- Shields the operator from a turning cutter, up to 75 mm in diameter, and its chips. It slides up and down with a rail.
- Datum: the rail's front face at its lower end; distances rearwards and up, in mm.
- Rail: 32 wide, 12 deep behind that face, with M4 threads on its centre line at heights 10 and 122.
- Cutter axis: 54 behind the face. The machine's magnet begins at 108.
- An oil hose hangs inside, reaching 45 from the centre plane.
- When raised, the guard passes round a gearbox about 98 wide.
- Open at the rear; hot chips, oil, knocks.
- 2,000 machines a year, one each.

Hot chips and knocks speak for steel, so the guard is one piece of 1.52 mm DC01 sheet, laser cut, bent and painted.

It is a U seen from above, 112 mm wide outside. Inside that gives 109 mm, about 5 mm clear of the gearbox on each side and 17 mm clear of the largest cutter. The sides run back to 99 mm. That is 45 mm past the cutter's axis, so they cover the cutter's full width, with 9 mm left to the magnet.

A flat 36 mm wide lies on the rail, held through two 4.5 mm holes. From there the front sweeps back by 12 degrees on each side to the corners. All four bends have an inner radius of 5 mm. The front is 129 mm high, enough to reach the upper screw, and the upper edge falls to 62 mm along the sides.

CAD program (FreeCAD, mm):

```python
"""Guard."""

import math

import FreeCAD as App
import Part
from FreeCAD import Vector


def slope(angle):
    return math.tan(math.radians(angle))


def along(shape, axis):
    return [e for e in shape.Edges if abs(e.tangentAt(e.FirstParameter).dot(axis)) > 0.999]


X, Y, Z = Vector(1, 0, 0), Vector(0, 1, 0), Vector(0, 0, 1)

GUARD_H = 129
GUARD_T = 1.52
GUARD_W = 112
GUARD_L = 99
GUARD_R = 5
GUARD_FLAT, GUARD_WING = 36, 12  # the flat that lies on the rail; degrees by which the front sweeps back
GUARD_EDGE = [(21, GUARD_H), (71, 62), (89, 62), (GUARD_L, 53)]  # back from the rail's front face, height
RAIL_SCREWS = (10, 122, 308)

GUARD_CORNER = ((GUARD_W / 2 - GUARD_T - GUARD_FLAT / 2) * slope(GUARD_WING), GUARD_W / 2 - GUARD_T)

inside = [(0, GUARD_FLAT / 2), GUARD_CORNER, (2 * GUARD_L, GUARD_CORNER[1])]
points = [Vector(x, y, 0) for x, y in inside + [(x, -y) for x, y in inside[::-1]]]
plan = Part.Face(Part.makePolygon(points + points[:1])).extrude(Z * GUARD_H)
plan = plan.makeFillet(GUARD_R, along(plan, Z))
ends = [f for f in plan.Faces if abs(f.normalAt(0, 0).z) > 0.999]
plan = plan.makeThickness(ends, GUARD_T, 1e-4)

points = [Vector(x, -GUARD_W, z) for x, z in [(-5, 0), (-5, GUARD_H), *GUARD_EDGE, (GUARD_L, 0)]]
flank = Part.Face(Part.makePolygon(points + points[:1])).extrude(Y * (2 * GUARD_W))
flank = flank.makeFillet(7, [e for e in along(flank, Y) if e.CenterOfMass.x > 0])

screws = [Part.makeCylinder(4.5 / 2, GUARD_T, Vector(-GUARD_T, 0, z), X) for z in RAIL_SCREWS[:2]]
guard = plan.common(flank).cut(screws)

result = guard
Part.show(result)
```
